An underwater lamp has a 250 W halogen bulb behind thick glass. This part throws the bulb's light forward as an even flood for video.

Distances are measured back from the glass's inner face:

- The lamp body is aluminium with a 47 mm bore and a floor at 41 mm.
- A wave washer, 46.5 mm outside and 39 mm inside, lies on the floor. It is 2 mm high when fitted and then pushes with 40 N; it has to hold the part against the glass.
- The bulb is 15 mm across and on the axis. Its tip is at 4.5 mm and its holder's face at 52 mm.
- The bulb is changed from the front with this part in place.
- The body is cooled by the sea; this part runs hotter.
- 50 a year.

Close to a 250 W bulb a plastic would soften, so the reflector is aluminium, turned from bar. It is stove-painted white, because a white surface scatters light evenly while a polished one would show the filament as bright patches.

It is 39 mm long, which is the space between washer and glass. The washer presses a 1 mm rim at the front against the glass, so the part can't rattle.

Outside it is 46.7 mm. The 0.3 mm of play would close only if it ran 0.3 / (46.7 × 23 × 10⁻⁶) = 280 K hotter than the body.

A 20 mm hole in the back lets the bulb through from the front, with 2.5 mm all round. From there the inside flares in a curve to 44.7 mm at the glass.

CAD program (FreeCAD, mm):

```python
"""Reflector. z runs forward along the lamp's axis, and the glass's inner face lies at z = 75."""

import FreeCAD as App
import Part
from FreeCAD import Vector
import math

SPIGOT_PLAY = 0.1
LAMP_BORE = 47
LAMP_FLOOR = 34
GLASS_Z = 75
WAVE_H = 2


def half_section(*rows):
    """Half the section of a turned piece. Rows are (diameter, z); a third number chamfers that corner or, if negative, rounds it."""
    corners = [Vector(row[0] / 2, 0, row[1]) for row in rows]
    starts, ends, edges = [], [], []
    for i, row in enumerate(rows):
        corner = corners[i]
        size = row[2] if len(row) == 3 else 0
        back = (corners[i - 1] - corner).normalize()
        ahead = (corners[(i + 1) % len(corners)] - corner).normalize()
        half_angle = back.getAngle(ahead) / 2
        setback = size if size >= 0 else -size / math.tan(half_angle)
        start = corner + back * setback
        end = corner + ahead * setback
        if size > 0:
            edges.append(Part.LineSegment(start, end).toShape())
        elif size < 0:
            inward = (back + ahead).normalize()
            middle = corner + inward * (-size / math.sin(half_angle) + size)
            edges.append(Part.Arc(start, middle, end).toShape())
        starts.append(start)
        ends.append(end)
    for end, start in zip(ends, starts[1:] + starts[:1]):
        edges.append(Part.LineSegment(end, start).toShape())
    return Part.Face(Part.Wire(Part.sortEdges(edges)[0]))


REFLECTOR_HOLE = 20
REFLECTOR_Z = LAMP_FLOOR + WAVE_H

d = LAMP_BORE - 3 * SPIGOT_PLAY  # it runs hotter than the body
section = half_section((d, REFLECTOR_Z, 0.5), (d, GLASS_Z), (d - 2, GLASS_Z), (d - 9, REFLECTOR_Z + 19, -40), (REFLECTOR_HOLE, REFLECTOR_Z + 2), (REFLECTOR_HOLE, REFLECTOR_Z))
reflector = section.revolve(Vector(0, 0, 0), Vector(0, 0, 1), 360)

result = reflector
Part.show(result)
```
